- Lower body of a pool-floor robot: an open tub that gathers filtered water and carries axles, baskets and upper shell. 20,000 a year.
- Datum: pool floor under the centre; x along travel, y across, z up.
- Axles: 12 mm, at x ±157, z 70. One swings 5° each way about an upright 5 mm pin, 25 mm off the centre line; bushes hold the other square. Wheels: 140 mm, inner faces at y ±175.
- Two baskets, 221 x 76, centred at y ±93.5. Each stands at z 43 on two inlets of 35 x 54, at x ±74.
- Shell: its side walls rest at z 122; its end skirts reach down to z 86, at x ±215.
- Latch levers turn on 3 mm pins at y ±190, z 112. Each latch pulls up with 85 N when the robot is lifted full.
- Underneath: two brush strips at y ±75, with screws 45 mm either side of their middles, each clamping a 70 x 124 rubber flap; two suction troughs at x ±74, with screws at y 0 and ±48.
- It must drain 7.5 litres within 15 s. Chlorinated water.

Everything meets in this part, so it is one ABS moulding with 2.4 mm walls. The wall between the tub and each buttress is thicker: with draft on both faces it grows from 3.0 mm at the rim to 5.6 mm at the floor. There it cools about five times as slowly as the rest, so it sets the cycle time and is likely to sink. The tub's floor lies at z 27, and short chimneys lift the basket seats to z 43.

Both axle positions get the same slot, 43 x 13.6 mm. Its ends stop the swinging axle at 5°. A boss round the pin carries the weight, so the axle swings without rubbing in the slot. Ribs beside the boss take a wheel's knock off the pin.

Upright guides leave each basket 0.5 mm of play and have a sloped lead-in. Hollow buttresses between the wheels reach out to the latch brackets, whose cheeks and beak also stop the lever shut and open. At each end a ledge stands under the shell's skirt, with small ribs that guide it down.

Twenty-four windows of 10 x 16 mm beside the brush strips give 3,760 mm² for draining. Small holes empty cells that the windows miss. The cell beyond each axle tunnel holds 0.19 litres. A single 4 mm hole would take nearly 50 s to empty it, and some 0.2 litres would still stand in the tub after 15 s. So each end has five such holes, at x ±185 and y 0, ±20 and ±40, which take a fifth of that time, about 10 s. The tub's level falls to the cell's brim in some 3 s, so all is out after about 13 s. Slides form the axle slots and the lever-pin holes.

CAD program (CadQuery, mm):

```python
"""Chassis."""

import math
import cadquery as cq

ENDS = (0, 180)  # both ends and both sides are alike: the second is the first, turned about z
SIGNS = (1, -1)
CORNERS = [(sx, sy) for sx in SIGNS for sy in SIGNS]
DRAFT = 0.6
BIG_PILOT = 3.3
BIG_BOSS = 8.4
WHEEL_R = 70
AXLE_X = 157
AXLE_D = 12
STEER = 5
KINGPIN_D = 5
KINGPIN_L = 26
KINGPIN_Z = 62.5
KINGPIN_Y, KINGPIN_BOSS = 25, 10.5  # off the centre line, so that the wheels' drag swings the axle over at each reversal
END_X, END_R, SKIRT_Z = 215, 480, 86
SEAT_Z = 122
TUB_WALL, FLOOR_Z, TUB_X, TUB_Y, TUB_DRAFT, RIM_Z = 2.4, 27, 206.8, 153.5, 1, 108
BULGE_Y, POCKET_X, POCKET_Y, NOSE_X = 181, 30, 167, 18
BULGE = [(FLOOR_Z, 54, 48, 39), (60, 63, 56, 47), (94, 75, 66, 57), (110, 88, 76, 64), (SEAT_Z, 102, 88, 70)]  # (z, x at the wall, at the knee, at the face)
TUNNEL_Z, COVER_Z, COVER_W, COVER_Y = 79.4, 91, 32, (13, 128)
SLOT_Y = TUB_Y - (SEAT_Z - WHEEL_R) * math.tan(math.radians(TUB_DRAFT))
SLOT_L = 2 * ((SLOT_Y + KINGPIN_Y) * math.tan(math.radians(STEER)) + AXLE_D / 2 / math.cos(math.radians(STEER)))  # its ends stop the axle
SLOT_H = AXLE_D + 1.6  # the king pin's boss carries the weight, so the axle swings without rubbing here
PORT_X, PORT_L, PORT_W, PORT_Z = 74, 35, 54, 43
INLET_SCREWS = (-48, 0, 48)
SCRUBBER_Y = 75
SCRUBBER_SCREW = 45
DRAIN_SEAT = 1.2
DRAIN_WINDOW, DRAIN_X, DRAIN_PITCH, DRAIN_ROW = (10, 16), 25, 20, 6  # 3760 mm2 in all: the water that reaches them runs out in under 10 s; the end cells have their own holes
SCRUBBER_Z = FLOOR_Z - DRAIN_SEAT
DRAIN_D, DRAINS = 4, [*[(185, y) for y in (-40, -20, 0, 20, 40)], (-24, 159.5), (0, 159.5), (24, 159.5)]  # for the cells that the flaps don't empty: five beyond each axle tunnel, one in each cell of a buttress
LEVER_PIN, HOOK_PIN, PIN_D = (190, 112), (187, 99), 3
BASKET_Y = 93.5
FRAME_T = 2.2
FRAME_Y = 33.8
END_FRAME_X = 105.5
END_RIB, BASKET_PLAY = 2.6, 0.5


def tan(angle):
    return math.tan(math.radians(angle))


def level(z, x=0, y=0, down=False):
    """A level plane that looks up, or down."""
    return cq.Plane((x, y, z), (1, 0, 0), (0, 0, -1 if down else 1))


def outline(points, plane="XZ"):
    """A closed outline; a third number rounds that corner."""
    sketch = cq.Sketch().polygon([p[:2] for p in [*points, points[0]]])
    for u, v, radius in [p for p in points if len(p) > 2]:
        sketch = sketch.vertices(cq.selectors.NearestToPointSelector((u, v, 0))).fillet(radius).reset()
    return cq.Workplane(plane).placeSketch(sketch)


def together(shapes):
    """Several solids as one body."""
    return cq.Workplane().newObject(shapes).combine()


def post(plane, diameter, length, draft=DRAFT):
    """A round boss or core pin that stands on the plane and narrows by its draft."""
    if not draft:
        return cq.Solid.makeCylinder(diameter / 2, length, plane.origin, plane.zDir)
    return cq.Solid.makeCone(diameter / 2, diameter / 2 - length * tan(draft), length, plane.origin, plane.zDir)


def pad(plane, length, width, height, draft=DRAFT, radius=0):
    """A rib, pad or pocket that stands on the plane and narrows by its draft."""
    if radius:
        sketch = cq.Sketch().rect(length, width).vertices().fillet(radius).reset()
        block = cq.Workplane().placeSketch(sketch).extrude(height, taper=draft).solids().val()
    else:
        step = height * tan(draft)
        block = cq.Solid.makeWedge(
            length, height, width, step, step, length - step, width - step, cq.Vector(-length / 2, 0, -width / 2)
        ).rotate(cq.Vector(0, 0, 0), cq.Vector(1, 0, 0), 90)
    return block.moved(cq.Location(plane))


def pilot(plane, diameter, depth):
    """The cored hole for a screw that forms its own thread."""
    return post(plane, diameter + 0.1, depth, 0.5)


def turned(shape, angle):
    return shape.rotate(cq.Vector(0, 0, 0), cq.Vector(0, 0, 1), angle)


def end_plane():
    """The bowed ends are turned about an upright axis through this plane's origin."""
    return cq.Plane((END_X - END_R, 0, 0), (0, -1, 0), (-1, 0, 0))


BOW_R = END_R - END_X  # added to an x on the centre line, it gives the radius of the bowed end


def tub(inset, top=SEAT_Z):
    """The tub at that depth under its skin. Above the ledge the end walls lean in outside, under the shell's skirt."""
    floor, r = FLOOR_Z + inset, BOW_R + TUB_X - inset
    side = [TUB_Y - inset - (SEAT_Z - z) * tan(TUB_DRAFT) for z in (floor, top)]
    lean = -0.4 if inset < TUB_WALL else 0.3
    end = outline(
        [(0, floor), (r - 2.2, floor, 16 - inset), (r, SKIRT_Z - 1), (r + lean * (top - SKIRT_Z) / 36, top), (0, top)], end_plane()
    ).revolve(180, (0, 0), (0, 1))
    body = outline([(-side[0], floor, 4 - inset), (side[0], floor, 4 - inset), (side[1], top), (-side[1], top)], "YZ").extrude(220, both=True)
    for angle in ENDS:
        body = body.intersect(turned(end, angle))
    return body


def bumper():
    """The ledge that the shell's skirt stands over, with its lip, and the ribs that guide the skirt."""
    r, edge, top = BOW_R + TUB_X, BOW_R + END_X, SKIRT_Z - 0.3
    rib = (
        cq.Workplane(level(top - 1, TUB_X + 2))
        .rect(6, 2)
        .transformed(offset=(-2.1, 0, RIM_Z - top))
        .rect(1.8, 1.4)
        .loft(ruled=True)
        .solids()
        .val()
    )
    ledge = outline(
        [(r - 1, top), (edge, top), (edge - 0.5, top - 13), (edge - 2.4, top - 13), (edge - 2.6, top - TUB_WALL), (r - 1, top - TUB_WALL)], end_plane()
    ).revolve(180, (0, 0), (0, 1))
    side = [TUB_Y - 0.5 - (SEAT_Z - z) * tan(TUB_DRAFT) for z in (60, 100)]
    ledge = ledge.intersect(outline([(-side[0], 60), (side[0], 60), (side[1], 100), (-side[1], 100)], "YZ").extrude(220, both=True))
    axis = cq.Vector(END_X - END_R, 0, 0), cq.Vector(END_X - END_R, 0, 1)
    return ledge.union(together([rib.rotate(*axis, 2.8 * k) for k in range(-5, 6)]))


def bulge(inset, over=0):
    """The hollow buttress between the wheels, with the latch's pocket."""
    sections, x = [], 1.15 * inset
    for z, wall, knee, face in BULGE:
        half = [(wall + 3 - x, TUB_Y - 4), (knee - x, POCKET_Y - 2 - inset / 2), (face - 1 - 1.2 * x, BULGE_Y + 1)]
        z = max(z, FLOOR_Z + inset) + over * (z == SEAT_Z)
        sections.append(cq.Wire.makePolygon([cq.Vector(u, v, z) for u, v in [*half, *[(-u, v) for u, v in half[::-1]]]], close=True))
    return (
        cq.Workplane(obj=cq.Solid.makeLoft(sections))
        .intersect(pad(level(SEAT_Z + 5, down=True), 300, 2 * (BULGE_Y - inset + 5 * tan(TUB_DRAFT)), 110, TUB_DRAFT))
        .cut(pad(level(SEAT_Z + 5, 0, POCKET_Y + 20, down=True), 2 * (POCKET_X + inset), 40 + 2 * inset, 110, -DRAFT))
    )


def tunnel(inset):
    """The axle's tunnel, open below, with its two raised covers. One of them hides the boss that bears on the axle round the king pin."""
    top = TUNNEL_Z - inset
    half = [SLOT_L / 2 + TUB_WALL + 0.8 - inset + (top - z) * tan(1) for z in (FLOOR_Z - 5, top)]
    body = outline(
        [(AXLE_X - half[0], FLOOR_Z - 5), (AXLE_X + half[0], FLOOR_Z - 5), (AXLE_X + half[1], top, 3.4 - inset), (AXLE_X - half[1], top, 3.4 - inset)]
    ).extrude(TUB_Y + 5, both=True)
    if inset:  # it runs out against the bowed end walls, and the side walls close its ends
        for s in SIGNS:
            corner = [(170, s * 139), (182.3, s * 139), (178, s * 152), (170, s * 152)][::s]
            body = body.union(outline(corner, level(FLOOR_Z - 5)).extrude(top - FLOOR_Z + 4, taper=0.5))
        side = [TUB_Y - inset - 1.7 + (TUNNEL_Z - z) * tan(DRAFT) for z in (0, 100)]
        body = body.intersect(outline([(-side[0], 0), (side[0], 0), (side[1], 100), (-side[1], 100)], "YZ").extrude(220, both=True))
    for s in SIGNS:
        body = body.union(
            cq.Workplane(obj=pad(level(COVER_Z - inset, AXLE_X, s * sum(COVER_Y) / 2, down=True), COVER_W - 2 * inset, COVER_Y[1] - COVER_Y[0] - 2 * inset, COVER_Z - TUNNEL_Z + 1, -3))
        )
    if inset:  # the boss, and ribs that take a wheel's knock off the king pin
        body = body.cut(post(level(WHEEL_R + AXLE_D / 2, AXLE_X, KINGPIN_Y), KINGPIN_BOSS, COVER_Z - WHEEL_R, -0.5))
        for s in SIGNS:
            body = body.cut(pad(level(COVER_Z, AXLE_X + s * (AXLE_D / 2 + 10.25), KINGPIN_Y, down=True), 20, TUB_WALL, COVER_Z - KINGPIN_Z + 2, 0.5))
    return body


def rim():
    """All that lies above the chassis's rim."""
    edge = [(103, SEAT_Z), (116, 117), (186, RIM_Z), (300, RIM_Z), (300, 200)]
    return outline([*edge, *[(-x, z) for x, z in edge[::-1]]]).extrude(300, both=True)


NOSE = [(POCKET_Y - 1, SEAT_Z), (187, SEAT_Z), (197.3, 118), (197.2, LEVER_PIN[1] + 4.5), (195.3, LEVER_PIN[1] + 4.5), (195.2, LEVER_PIN[1] - 5.2, 5), (183.7, LEVER_PIN[1] - 5.2),
        (HOOK_PIN[0] - 3.5, HOOK_PIN[1]), (183.4, 84), (POCKET_Y - 2, 76)]


def latch_nose():
    """The lever's bracket: two cheeks under a roof. Its beak stops the lever open, its cheeks shut."""
    nose = outline(NOSE, "YZ").extrude(NOSE_X, both=True).intersect(pad(level(SEAT_Z, 0, 180, down=True), 2 * NOSE_X, 80, 50, 0.5))
    hollow = [(POCKET_Y - 3, 70), (193.2, 70), (192.8, 117.2), (186.5, SEAT_Z - TUB_WALL), (POCKET_Y - 3, SEAT_Z - TUB_WALL)]
    core = outline(hollow, "YZ").extrude(NOSE_X, both=True)
    return nose.cut(core.intersect(pad(level(SEAT_Z, 0, 180, down=True), 2 * NOSE_X - 6.6, 80, 60, -0.5)))


def port(x, y, inset):
    """A chimney in the floor that a basket stands on."""
    return pad(level(PORT_Z, x, y, down=True), PORT_L + 2 * (2 - inset), PORT_W + 2 * (2 - inset), PORT_Z - FLOOR_Z - (1 if inset == 0 else -1), -1)


PORTS = [(sx * PORT_X, sy * BASKET_Y) for sx, sy in CORNERS]
FLOOR_BOSSES = [  # (x, y, height) for inlet channels and scrubbers
    *[(sx * PORT_X, y, 18) for sx in SIGNS for y in INLET_SCREWS],
    *[(0, sy * SCRUBBER_Y + sx * SCRUBBER_SCREW, 14) for sx, sy in CORNERS],
]
DRAIN_WINDOWS = [(sx * DRAIN_X, sy * SCRUBBER_Y + (k - (DRAIN_ROW - 1) / 2) * DRAIN_PITCH) for sx, sy in CORNERS for k in range(DRAIN_ROW)]


def drains():
    holes = [turned(post(level(FLOOR_Z, x, y), DRAIN_D, TUB_WALL + 0.5, 0), end) for x, y in DRAINS for end in ENDS]
    return holes + [pad(level(FLOOR_Z, x, y), *DRAIN_WINDOW, TUB_WALL + 0.5, -1, 2) for x, y in DRAIN_WINDOWS]


def chassis_side_holes(length=8):
    """Axle slots and the lever's pin holes on one side."""
    slots = [pad(cq.Plane((s * AXLE_X, TUB_Y - 6, WHEEL_R), (-1, 0, 0), (0, 1, 0)), SLOT_L, SLOT_H, length, 0, 3) for s in SIGNS]
    pins = [post(cq.Plane((s * (NOSE_X - 4), *LEVER_PIN), (0, s, 0), (s, 0, 0)), PIN_D - 0.04, length, 0) for s in SIGNS]
    return together([*slots, *pins])


def make_chassis():
    floor = FLOOR_Z + TUB_WALL
    guides = []  # locate the baskets
    for sx, sy in CORNERS:
        x = sx * (END_FRAME_X + FRAME_T + END_RIB + BASKET_PLAY + 1.1)
        lug = (
            outline([(sy * BASKET_Y - 18, floor - 1), (sy * BASKET_Y + 18, floor - 1), (sy * BASKET_Y + 14, 76, 12), (sy * BASKET_Y - 14, 76, 12)], "YZ")
            .extrude(2, both=True)
            .translate((x, 0, 0))
            .intersect(pad(level(floor - 1, x, sy * BASKET_Y), 2.4, 50, 50, 0.5))
        )
        guides.append(lug.solids().val())
        for s in SIGNS:
            guides.append(pad(level(floor - 1, sx * 43, sy * BASKET_Y + s * (FRAME_Y + FRAME_T + BASKET_PLAY + 1.1)), 22, 2.4, 28, 0.5))
    guides = together(guides)
    for s in SIGNS:  # lead-in
        guides = guides.cut(pad(level(floor + 27, 0, s * BASKET_Y, down=True), 140, 2 * (FRAME_Y + FRAME_T + BASKET_PLAY + 1.1), 4, 20))
    ribs = [pad(level(floor - 1, 0, s * (SCRUBBER_Y - 2 * DRAIN_PITCH)), 2 * AXLE_X - 47, 1.8, 9, 1) for s in SIGNS]  # floor ribs
    ribs.append(pad(level(floor - 1), 1.8, 2 * TUB_Y - 6, 9, 1))
    guides = guides.union(together(ribs))

    hollow = bulge(TUB_WALL, 1).cut(pad(level(FLOOR_Z, 0, 1.6), 400, 2 * TUB_Y, 110, DRAFT))
    for s in SIGNS:
        hollow = hollow.cut(pad(level(FLOOR_Z, s * 15, 160), 3, 30, 100, 0.5))

    room = tub(TUB_WALL, SEAT_Z + 1)
    axle_tunnel = tunnel(0)
    for end in ENDS:
        room = room.cut(turned(axle_tunnel, end))
    room = (
        room.cut(together([pad(level(TUNNEL_Z - 0.8, sx * (AXLE_X + 35), sy * (TUB_Y - 4.5), down=True), 40, 24, 60, -0.5) for sx, sy in CORNERS]))  # where tunnel and end wall meet
        .cut(guides)
        .cut(together([port(x, y, 0) for x, y in PORTS]))
        .cut(together([post(level(floor - 1, x, y), BIG_BOSS, height - TUB_WALL + 1) for x, y, height in FLOOR_BOSSES]))
    )

    chassis = tub(0)
    for part in (bulge(0), bumper(), latch_nose()):
        for end in ENDS:
            chassis = chassis.union(turned(part, end))
    chassis = chassis.cut(room).cut(rim())
    for part in (hollow, tunnel(TUB_WALL), chassis_side_holes()):
        for end in ENDS:
            chassis = chassis.cut(turned(part, end))
    chassis = chassis.union(together([post(level(FLOOR_Z, x, y, down=True), BIG_BOSS, DRAIN_SEAT) for x, y, _ in [*FLOOR_BOSSES[6:], (0, 0, 0)]]))  # the flaps' spacers and the sprue's pad
    holes = [*drains(), *[port(x, y, 2) for x, y in PORTS]]
    holes += [pilot(level(SCRUBBER_Z, x, y), BIG_PILOT, height - 2 + DRAIN_SEAT) for x, y, height in FLOOR_BOSSES]
    holes += [post(level(WHEEL_R, s * AXLE_X, s * KINGPIN_Y), KINGPIN_D - 0.06, KINGPIN_Z + KINGPIN_L + 0.5 - WHEEL_R, 0) for s in SIGNS]
    return chassis.cut(together(holes))


result = make_chassis()
```
